Needed: the arm that joins a cabinet hinge's adjusting plates to the pin in its door cup, 2,000,000 a year. x is along the pin, y forwards from the frame's front face, z up from the slide plate's top.

- Pin: 3 mm, at y 13.1, z −7.4, between cup walls 16.8 mm apart; end play under 0.5 mm.
- Cup rim: 7 mm above the pin, measured square to the door; the neck stops flat on it at 105° open.
- Slide plate: guides 31.8 mm apart outside, 2.3 mm high, y −0.4 to −17.5; pads for the arm's rear feet at x ±12.4 to ±17.2, y −18.7 to −23.9.
- Base plate under it: top at z −1.2, out to x ±17.4; it stops the arm's front at its lowest.
- Depth cam: stud at (−0.8, −20.9), 6.55 mm body on 1.6 mm throw, 8.5 mm head; moves the arm ±1.6 mm in y.
- M5 side screw at (0, −0.35) raises or lowers the front 1.2 mm; the arm rocks about y −20.9.
- Drivers reach a wood screw at (0, −10.6) and a cam at (−9.8, −13.9) from above.
- Two 1.6 mm spring wires at x ±7.45 press beside the pin with 33 N each, sliding as the door swings.
- Pin load 25 N along x and 25 N across it at once; 50,000 cycles.

Guiding, adjusting and pivoting can all be folded from one blank, so I stamp the arm from 1.2 mm DC01. Spring wires rub on it for 50,000 cycles, so it is case hardened, then nickel plated.

The top is 34.4 mm wide, with sides folded down outside the guides. Small feet at the rear let it rock. A collar under the M5 hole gives the thread more length than the sheet alone. The depth cam works in a cross slot 6.8 mm wide, in a seat sunk 0.6 mm. One stepped window gives both drivers access.

The neck drops to the pin and curls 290 degrees round it, with a 3.2 mm bore. Just before the curl it widens to 16.5 mm, leaving 0.3 mm end play. Lobes beside the curl carry the wires.

At the neck's first bend, 14.4 mm wide, 25 N × 15.4 mm gives 111 MPa; with twist and springs it passes soft DC01's 140, so it needs the hardening.

The part in build123d (millimetres):

```python
"""Arm.

The origin is on its top face, in the middle of its front edge:
2.3 mm forward of the frame's front face and 5.6 mm above the slide plate's top.
"""

from math import cos, radians, sin, tan
from build123d import *

OPENING = 105
TILT = OPENING - 90
CUP_T = 0.8
PIVOT_Z = -6.2
SHEET, BEND_R = 1.2, 0.6
ARM_HALF, ARM_L, ARM_SIDE = 17.2, 28.5, 5.2
NECK_Y, NECK_ROOT, NECK_HALF, NECK_DROP = 1.7, 7.2, 5.3, 55
DIVE, DIVE_R = 60, 1.2  # the neck's slope down into the well
WINDOW = [(7.3, -6.6, 4), (-5.2, -6.6, 3.5), (-6.8, -10, 2), (-14.1, -10, 3), (-14.1, -21.8, 4), (-7.4, -21.8, 2), (-5.8, -17.9, 2), (7.3, -17.9, 4)]
SEAT_L, SEAT_W, SEAT_R, SEAT_DEPTH = 11.2, 9.25, 2, 0.6
FOOT_H, FOOT_HALF, FOOT_TIP, STOP_Y = 0.4, 1.2, 0.4, -5.2  # each side rocks on a foot beside the seat, and has a second as a stop
ARROWS, ARROW_L, ARROW_W, ARROW_DEPTH = [(-12, -24.7, 0), (10.6, -23.8, 90)], 5, 1.8, 0.2  # x, y and way of each cam's travel
CURL_R, CURL_HALF, CURL_LAND, CURL_ANGLE, THRUST_HALF = 1.6, 5.8, 1.8, 290, 8.25
LOBE_X, LOBE_W, LOBE_RISE, LOBE_ANGLE = 6.95, 1.9, 2.6, 165
DEPTH_Y = -23.2
DEPTH_SLOT = 6.8
DEPTH_SLOT_L = 1.9
SIDE_Y = -2.65
SIDE_D = 5
COLLAR_H = 1.4
SIDE_TILT = 3.4


def bend_centre(step, t):
    return Pos(0, 0, step[1] if step[0] > 0 else -step[1] - t)


def walk(at, steps, t=SHEET):
    """The places along a strip whose top face leaves `at` along y."""
    places = [at]
    for step in steps:
        if isinstance(step, list):
            places.append(places[-1] * Pos(0, step[0]))
        else:
            places.append(places[-1] * bend_centre(step, t) * Rot(step[0], 0, 0) * bend_centre(step, t).inverse())
    return places


def strip(at, half, steps, t=SHEET):
    """The strip that runs on from the edge at `at`."""
    with BuildPart() as sheet:
        for place, step in zip(walk(at, steps, t), steps):
            if isinstance(step, list):
                with BuildSketch(place):
                    Polygon((-half, 0), (half, 0), (step[1], step[0]), (-step[1], step[0]), align=None)
                extrude(amount=-t)
                half = step[1]
            else:
                with BuildSketch(place * Pos(0, 0, -t / 2) * Rot(90, 0, 0)):
                    Rectangle(2 * half, t)
                centre = Plane(place * bend_centre(step, t))
                revolve(axis=Axis(centre.origin, centre.x_dir * step[0]), revolution_arc=abs(step[0]))
    return sheet.part


def rounded(corners):
    """A face from (x, y) or (x, y, radius) corners."""
    with BuildSketch() as shape:
        Polygon(*[c[:2] for c in corners], align=None)
        for x, y, r in (c for c in corners if len(c) > 2):
            fillet(shape.vertices().sort_by_distance((x, y, 0))[0], r)
    face = shape.face()
    return face if face.normal_at().Z > 0 else -face


def mirrored(corners):
    """A whole outline from its right half."""
    return corners + [(-c[0], *c[1:]) for c in corners[::-1]]


def embossed(outline, top, places, length, width, corner, height):
    """A flat of sheet with flat-topped forms raised in it, or sunk if their height is negative."""
    with BuildPart() as flat:
        with BuildSketch(Plane.XY.offset(top)):
            add(rounded(outline))
        extrude(amount=-SHEET)
        levels, slope = (top, top - SHEET) if height > 0 else (top - SHEET, top), abs(height)
        for level, mode in zip(levels, (Mode.ADD, Mode.SUBTRACT)):
            for x, y in places:
                for z, spread in ((level, slope), (level + height, 0)):
                    with BuildSketch(Pos(x, y, z)):
                        RectangleRounded(length + 2 * spread, width + 2 * spread, corner + spread)
                loft(mode=mode)
    return flat.part


DIVE_L = (CUP_T - DIVE_R - PIVOT_Z - (CURL_R - DIVE_R) * cos(radians(DIVE))) / sin(radians(DIVE))
WAIST = LOBE_X - LOBE_W / 2 - SHEET
NECK = [(-NECK_DROP, BEND_R), [2.4, 6.6], (NECK_DROP - TILT, BEND_R), [3.4, NECK_HALF], [2, NECK_HALF], (-DIVE, DIVE_R),
        [0.8, WAIST], [DIVE_L - 0.8 - CURL_LAND, WAIST]]
LOBE = [[LOBE_RISE - CURL_LAND, LOBE_W / 2], (-LOBE_ANGLE, BEND_R), [0.3, LOBE_W / 2]]
CURL = [(-CURL_ANGLE, CURL_R)]
LAND = walk(Pos(0, NECK_Y), NECK)[-1]  # here the neck widens to fill the well, and carries curl and lobes
ARM_FLAT = ARM_HALF - SHEET - BEND_R
ARM_TOP = mirrored([(ARM_FLAT, -ARM_L), (ARM_FLAT, 0), (NECK_ROOT + 1.2, NECK_Y - 1, 2), (NECK_ROOT, NECK_Y)])
ARM_FLANGE = [(-90, BEND_R), [ARM_SIDE - SHEET - BEND_R - 1.5, ARM_L / 2], [1.5, ARM_L / 2 - 1]]
STOP_H = FOOT_H + SHEET - (STOP_Y - DEPTH_Y) * tan(radians(SIDE_TILT))  # it meets the base at the end of the side screw's travel
SEAT = (SEAT_L, SEAT_W, SEAT_R, -SEAT_DEPTH)
FEET = [(DEPTH_Y, [[FOOT_H, FOOT_TIP]]), (STOP_Y, [[STOP_H, FOOT_TIP]])]

with BuildPart() as arm:
    add(embossed(ARM_TOP, 0, [(0, DEPTH_Y)], *SEAT))
    with Locations((0, SIDE_Y, -SHEET - COLLAR_H / 2)):
        Cylinder((SIDE_D + SHEET) / 2, COLLAR_H)
    with BuildSketch():
        add(rounded(WINDOW))
        with Locations((0, SIDE_Y)):
            Circle(SIDE_D / 2)
        with Locations((0, DEPTH_Y)):
            SlotCenterToCenter(DEPTH_SLOT_L, DEPTH_SLOT)
    extrude(amount=-ARM_SIDE, mode=Mode.SUBTRACT)
    with BuildSketch():
        tip, barb, wide = ARROW_L / 2, ARROW_L / 4, ARROW_W / 2
        half = [(barb, -wide / 2), (barb, -wide), (tip, 0), (barb, wide), (barb, wide / 2)]
        with Locations(*[Pos(x, y) * Rot(0, 0, way) for x, y, way in ARROWS]):
            add(rounded(mirrored(half)))
    extrude(amount=-ARROW_DEPTH, mode=Mode.SUBTRACT)
    add(strip(Pos(0, NECK_Y), NECK_ROOT, NECK))
    add(strip(LAND, THRUST_HALF, [[CURL_LAND, THRUST_HALF]]))
    add(strip(LAND * Pos(0, CURL_LAND), CURL_HALF, CURL))
    for side in (1, -1):
        add(strip(Pos(side * ARM_FLAT, -ARM_L / 2) * Rot(0, 0, -90 * side), ARM_L / 2, ARM_FLANGE))
        add(strip(LAND * Pos(side * LOBE_X, 0) * Rot(0, 0, 180), LOBE_W / 2, LOBE))
        for y, foot in FEET:
            add(strip(walk(Pos(side * ARM_FLAT, y) * Rot(0, 0, -90 * side), ARM_FLANGE)[-1], FOOT_HALF, foot))

result = arm.part
```
